This plate closes the drive end of a floating brush head and holds its parts in line. Datum: the roller's axis, x forward, z up; the glass is at z = -47.

- Beam end, 25.4 mm square, at (-55, 47.7): M4 threads at (-46.5, 56.2), (-63.5, 39.2) and (-46.5, 39.2).
- Spray rail: M4 at (57, 15.5), M6 at (57, 6).
- Roller bearing housing: 30 mm spigot, 50 mm flange, three M4 screws on a 42 mm circle.
- Motor, 42 mm: centre (-13.9, 75.1), pilot 22 mm, four M4 on 35 mm. It drives the roller by a belt, which must be tensioned here.
- Scraper pivot: M4 screw at (41, -2).
- The scraper bar lies behind x = -51 and must stop with its top at z = 14.

Belt pull is 82 N, twice that at peak. All of it is splashed. 1,000 a year.

Five neighbours need accurate places in one plane, so I cut them all in one flat plate. Laser-cut 5052, 3 mm thick, does this without a tool, and the belt's pull runs parallel to the plate, the way it is stiff.

The outline joins the points. It rises to the top of the motor, reaches forward to the spray rail, and ends 25 mm below the roller's axis, level with the bearing flange and 22 mm above the glass. At the rear a straight edge at z = 14 is the scraper's upper stop, and the edge in front of the bar is at x = -47, 4 mm clear of it.

The motor's pilot and screw holes are slots with 1.5 mm of travel, on the line to the roller, so sliding the motor tensions the belt. The bearing housing sits in a 30.2 mm hole. Its three screws and the scraper's pivot get holes for clinch nuts, because 3 mm of aluminium is too thin for a good M4 thread. The housing's three nuts sit only 5.9 mm from the edge of its hole, where makers ask about 7 mm for M4, so pressing them can bulge that edge into the spigot's 0.1 mm of play. So I have the hole reamed to 30.2 mm again after the nuts are pressed in. Their 7.9 mm bodies end 2 mm short of its edge, so the reamer passes them. This takes a reamer, and one more short step on each plate.

The part in OpenSCAD (millimetres):

```openscad
// End plate.

$fn = 96;

SIDES = [1, -1];  // toward the beam's upper front corner, and its lower rear one
T = 3.04;
CLEAR_4 = 4.5;
CLEAR_6 = 6.6;
NUT_HOLE = 5.4;  // self-clinching M4 nuts
BEAM_X = 184;
BEAM_Z = 94.7;
BEAM_PORT = 8.5;
ROLLER_X = 239;
ROLLER_D = 94;
ROLLER_Z = ROLLER_D / 2;
BELT_SPAN = 76.4;
BELT_LEAN = 10.5;
BRUSH_MOTOR = [ROLLER_X - BELT_SPAN * sin(BELT_LEAN), ROLLER_Z + BELT_SPAN * cos(BELT_LEAN)];
BRUSH_PCD = 35;
HOUSING_PCD = 42;
HOUSING_STEPS = [[30, -17, 0], [50, 0, 3]];
SCRAPER_TOP = 61;
ARM_PIVOT = [280, 45];
// x, y and radius of each corner
END_PLATE = [
    [170.2, SCRAPER_TOP, 2], [192, SCRAPER_TOP, 3], [192, 29, 6], [222, 22, 20], [256, 22, 20],
    [304, 36, 4], [304, 72, 8], [262, 143, 30], [190, 143, 16], [170.2, 112, 8]
];
SPRAY_X = 296;
SPRAY_BORE_Z = 53;
SPRAY_SCREW_Z = 62.5;

BEAM_PORTS = concat(
    [for (u = SIDES) [BEAM_X + u * BEAM_PORT, BEAM_Z + u * BEAM_PORT]],
    [[BEAM_X + BEAM_PORT, BEAM_Z - BEAM_PORT]]
);

function xy(p) = [p[0], p[1]];
function unit(v) = v / norm(v);

// The arc that rounds corner p by r, between the directions in (a) and out (b).
function bend(p, r, a, b) =
    let (
        turn = atan2(a[0] * b[1] - a[1] * b[0], a * b),
        side = sign(turn),
        centre = p - a * r * tan(abs(turn) / 2) + side * r * [-a[1], a[0]],
        start = atan2(-side * a[0], side * a[1]),
        steps = ceil($fn * abs(turn) / 360)
    )
    [for (i = [0 : steps]) let (t = start + turn * i / steps) centre + r * [cos(t), sin(t)]];

// The closed outline through the corners, rounded by their radii.
module outline(points) {
    n = len(points);
    polygon([
        for (k = [0 : n - 1])
            let (
                p = xy(points[k]),
                a = unit(p - xy(points[(k + n - 1) % n])),
                b = unit(xy(points[(k + 1) % n]) - p)
            )
            each bend(p, points[k][2], a, b)
    ]);
}

function polar(d, count, start = 0) =
    [for (k = [0 : count - 1]) let (a = start + k * 360 / count) d / 2 * [cos(a), sin(a)]];

module slot(separation, height) {
    hull()
        for (u = SIDES)
            translate([u * separation / 2, 0])
                circle(d = height);
}

// Its x and y are the brief's x and z, but counted from a point on the glass: the roller's axis is at (239, 47).
module end_plate_blank() {
    difference() {
        outline(END_PLATE);
        for (p = concat(BEAM_PORTS, [[SPRAY_X, SPRAY_SCREW_Z]]))
            translate(p)
                circle(d = CLEAR_4);
        translate([SPRAY_X, SPRAY_BORE_Z])
            circle(d = CLEAR_6);
        translate(ARM_PIVOT)
            circle(d = NUT_HOLE);
    }
}

linear_extrude(T)
    difference() {
        end_plate_blank();
        translate([ROLLER_X, ROLLER_Z]) {
            circle(HOUSING_STEPS[0][0] / 2 + 0.1);  // reamed to this size again after the nuts are pressed in
            for (p = polar(HOUSING_PCD, 3, 90))
                translate(p)
                    circle(d = NUT_HOLE);
        }
        translate(BRUSH_MOTOR) {
            rotate(90 + BELT_LEAN)
                slot(1.5, 22.3);  // the motor slides to tension the belt
            for (p = polar(BRUSH_PCD, 4, 45))
                translate(p)
                    rotate(90 + BELT_LEAN)
                        slot(1.5, CLEAR_4);
        }
    }
```
